Please design the slide track for our router table's fence. Two lie in the table top, running front to back and open at the rear edge. In each, the head of an M8 hexagon bolt (13 mm across flats, 5.3 high) slides by hand, must not turn, and enters from the rear. The bolt stands upright through the fence base.

Measured from the rear edge, the bolt works from 8 to 150 mm. When its knob is tightened it pulls up with as much as 1900 N, anywhere along that run.

The top is 25 mm MDF. We can rout a groove up to 12 mm deep in it, with an undercut up to 30 mm wide at its floor. Nothing may stand above the surface, because work slides over it. Wood dust gets everywhere. We need 20,000 a year.

The track has to hold a bolt head against 1900 N without leaving that pull to screws in MDF. An extruded 6063-T6 section does it, sawn to 168 mm, drilled and anodised.

The slot is 13.6 wide, so a 13 mm head slides but its 15 mm corners cannot turn. It is 6 mm high under the lips, which gives a 5.3 mm head room for dust. The mouth is 8.6 for the M8 shank.

Each 2.5 mm lip takes 950 N about 1.4 mm from its root. Over some 11 mm of length that is about 115 MPa, below the alloy's yield of at least 170.

The floor is 26 wide under a 20 mm body. Its 3 mm flanges catch under the board's undercut and carry the pull. Three countersunk holes take 3 mm wood screws, which keep the track from sliding. At 11 mm high, it stays below the surface.

The part in FreeCAD (millimetres):

```python
"""Travel track. Lies along x, open side up on z = 0; origin at mid-length, so the table's rear edge is at x = 84."""

import FreeCAD as App
import Part
from FreeCAD import Vector

GROOVE_PLAY = 0.3
TRACK_W, TRACK_H, TRACK_FLOOR, TRACK_LIP, TRACK_MOUTH, TRACK_SLOT = 20, 11, 2.5, 2.5, 8.6, 13.6
TRACK_BASE = 26
TRAVEL_L = 168
TRACK_R, SCREW_HOLE, SCREW_HEAD = 0.5, 3.4, 6
TRAVEL_SCREWS = (-60, 0, 60)

TRACK_DEEP = TRACK_H - TRACK_FLOOR

# corners (y, z) of one side of the section
half = [
    (TRACK_BASE / 2, -TRACK_H),
    (TRACK_BASE / 2, -TRACK_DEEP),
    (TRACK_W / 2, -TRACK_DEEP),
    (TRACK_W / 2, 0),
    (TRACK_MOUTH / 2, 0),
    (TRACK_MOUTH / 2, -TRACK_LIP),
    (TRACK_SLOT / 2, -TRACK_LIP),
    (TRACK_SLOT / 2, -TRACK_DEEP),
]


# the corners where the outer walls meet the base have a smaller radius
def is_wall_foot(edge):
    c = edge.CenterOfMass
    return c.distanceToPoint(Vector(0, abs(TRACK_W / 2) * (1 if c.y > 0 else -1), -TRACK_DEEP)) < 1e-4


section = half + [(-y, z) for y, z in reversed(half)]
points = [Vector(-TRAVEL_L / 2, y, z) for y, z in section]
rail = Part.Face(Part.makePolygon(points + points[:1])).extrude(Vector(TRAVEL_L, 0, 0))

long_edges = [e for e in rail.Edges if abs(e.Length - TRAVEL_L) < 1e-4]
rail = rail.makeFillet(TRACK_R, [e for e in long_edges if not is_wall_foot(e)])
rail = rail.makeFillet(GROOVE_PLAY / 2, [e for e in rail.Edges if is_wall_foot(e)])

screws = []
for x in TRAVEL_SCREWS:
    screws.append(Part.makeCylinder(SCREW_HOLE / 2, TRACK_H + 1, Vector(x, 0, -TRACK_H - 1)))
    # 90 degree countersink, as deep as its radius
    screws.append(Part.makeCone(SCREW_HEAD / 2, 0, SCREW_HEAD / 2, Vector(x, 0, -TRACK_DEEP), Vector(0, 0, -1)))

result = rail.cut(screws)
Part.show(result)
```
